A desktop 3D printer stands on a base with one long side member on the left and one on the right. This is that member. Positions are from its middle, its outer face and the floor; the other side is the mirror image.

- End plates: inner faces 380 mm apart, M3 screws 11 and 24 mm in from the outer face, 17 and 31 mm up.
- Lift motor's bracket, on the outer face: M4 clearance hole 49 mm behind the middle, 15 up; M4 threads 26 behind, 15 up, and at the middle, 28 up.
- Portal, on the outer face: M4 clearance holes 49 mm ahead, 15 up, and 21 ahead, 25 up.
- Switch bracket, left side only, hung below the top: M3 threads 164 mm behind, 15 and 24 in.
- Feet: 10 mm wide, 3 high, 170 mm either way, 16 in.
- Room: 35 mm inwards, 44 mm above the floor.
- Load: 57 N. Number: 40,000 a year.

The load is slight: 57 N in the middle of 340 mm between feet gives about 3 MPa in a channel section. What matters is that one piece ties many neighbours together and stays cheap. I stamp it from 1.5 mm steel DC01, bend it and powder coat it.

The section is a C, 37 mm high and 29 mm deep, open to the inside so that a driver reaches the bracket's screws. Its lower flange carries the feet. At each end a tab is bent in from the web, with its outer face on the 380 mm length, and takes four of the end plate's screws.

Sheet of 1.5 mm is too thin for a thread, so the tapped holes are drawn out to collars: 2.8 mm of thread for M3, 3 mm for M4. The holes are repeated on both sides of the middle. Turned end for end, the same piece then serves left and right, and one set of tools makes all 40,000.

CAD program (CadQuery, mm):

```python
"""Base channel. The right-hand channel; turned round, it is the left-hand one.

x runs forward from the channel's middle and z up from the floor; y runs outward from the printer's middle, so the outer face lies at y = 123.
Only BASE_X and SWITCH_HOLES_X count from the printer's origin, 21 behind the channel's middle.
"""

import cadquery as cq

THIN = 1.5
M3_CLEAR = 3.4
M4_CLEAR = 4.5
COLLAR_H = {3: 1.3, 4: 1.5}  # a tapped hole in sheet is drawn out so far, by thread
LONG_ROD = 380
BASE_X, BASE_Y, BASE_LOW, BASE_TOP, CHANNEL_W, CHANNEL_R = 21, 123, 3, 40, 29, 6
CORNER_HOLES = [(y, z) for y in (99, 112) for z in (17, 31)]
SIDE_HOLES, SIDE_TAPS = [(26, 15), (0, 28)], [(49, 15), (21, 25)]  # from the middle of a channel, and height
SWITCH_HOLES_X, SWITCH_HOLES_Y = -143, (99, 108)


def both_sides(half):
    """A pattern, and its mirror image in the first coordinate."""
    return [*half, *((-p[0], *p[1:]) for p in reversed(half))]


def tapped(part, plane, origin, centres, d=3):
    """Tapped holes through a sheet from origin towards -x or -y, each in a collar that stands beyond the sheet."""
    way = 1 if plane == "XZ" else -1
    outside = cq.Workplane(plane, origin=origin)
    collars = outside.workplane(offset=way * THIN).pushPoints(centres).circle((d + THIN) / 2).extrude(way * COLLAR_H[d])
    holes = outside.pushPoints(centres).circle(d / 2).extrude(way * (THIN + COLLAR_H[d]))
    return part.union(collars).cut(holes)


half, inner, tab = LONG_ROD / 2, BASE_Y - CHANNEL_W, BASE_Y - 2 * THIN
root = (BASE_LOW + 2 * THIN + 3, BASE_TOP - THIN - CHANNEL_R - 1)
bend = CHANNEL_R + THIN

# the channel, with its flanges' corners rounded
channel = (
    cq.Workplane("YZ", origin=(4 - half, 0, 0))
    .moveTo(inner, BASE_LOW)
    .lineTo(tab, BASE_LOW)
    .tangentArcPoint((BASE_Y, BASE_LOW + 2 * THIN), relative=False)
    .lineTo(BASE_Y, BASE_TOP - bend)
    .tangentArcPoint((BASE_Y - bend, BASE_TOP), relative=False)
    .lineTo(inner, BASE_TOP)
    .lineTo(inner, BASE_TOP - THIN)
    .lineTo(BASE_Y - bend, BASE_TOP - THIN)
    .tangentArcPoint((BASE_Y - THIN, BASE_TOP - bend), relative=False)
    .lineTo(BASE_Y - THIN, BASE_LOW + 2 * THIN)
    .tangentArcPoint((tab, BASE_LOW + THIN), relative=False)
    .lineTo(inner, BASE_LOW + THIN)
    .close()
    .extrude(2 * (half - 4))
    .edges("|Z and <Y")
    .fillet(2.5)
)

# the end tab and the bend that joins it to the channel
root_bend = (
    cq.Workplane("XY", origin=(0, 0, root[0]))
    .moveTo(half - 4, BASE_Y)
    .lineTo(half - 2 * THIN, BASE_Y)
    .tangentArcPoint((half, tab), relative=False)
    .lineTo(half, tab - 1)
    .lineTo(half - THIN, tab - 1)
    .lineTo(half - THIN, tab)
    .tangentArcPoint((half - 2 * THIN, BASE_Y - THIN), relative=False)
    .lineTo(half - 4, BASE_Y - THIN)
    .close()
    .extrude(root[1] - root[0])
)
end = (
    cq.Workplane("YZ", origin=(half - THIN, 0, 0))
    .polyline([(tab - 1, root[0]), (tab - 1, root[1]), (tab - 3, root[1] + 5), (inner, root[1] + 5), (inner, root[0])])
    .close()
    .extrude(THIN)
    .edges("|X and (<Y or >Z)")
    .fillet(2.5)
    .union(root_bend)
)
end = tapped(end, "YZ", (half, 0, 0), CORNER_HOLES)
channel = channel.union(end).union(end.mirror("YZ"))

# holes in the side
channel = channel.cut(
    cq.Workplane("XZ", origin=(0, BASE_Y, 0))
    .pushPoints(sorted(set(both_sides(SIDE_HOLES))))
    .circle(M4_CLEAR / 2)
    .extrude(THIN)
)
channel = tapped(channel, "XZ", (0, BASE_Y, 0), both_sides(SIDE_TAPS), 4)

# switch holes in the top flange
channel = channel.cut(
    cq.Workplane("XY", origin=(0, 0, BASE_TOP - THIN))
    .pushPoints(both_sides([(BASE_X - SWITCH_HOLES_X, y) for y in SWITCH_HOLES_Y]))
    .circle(M3_CLEAR / 2)
    .extrude(THIN)
)

result = channel
```
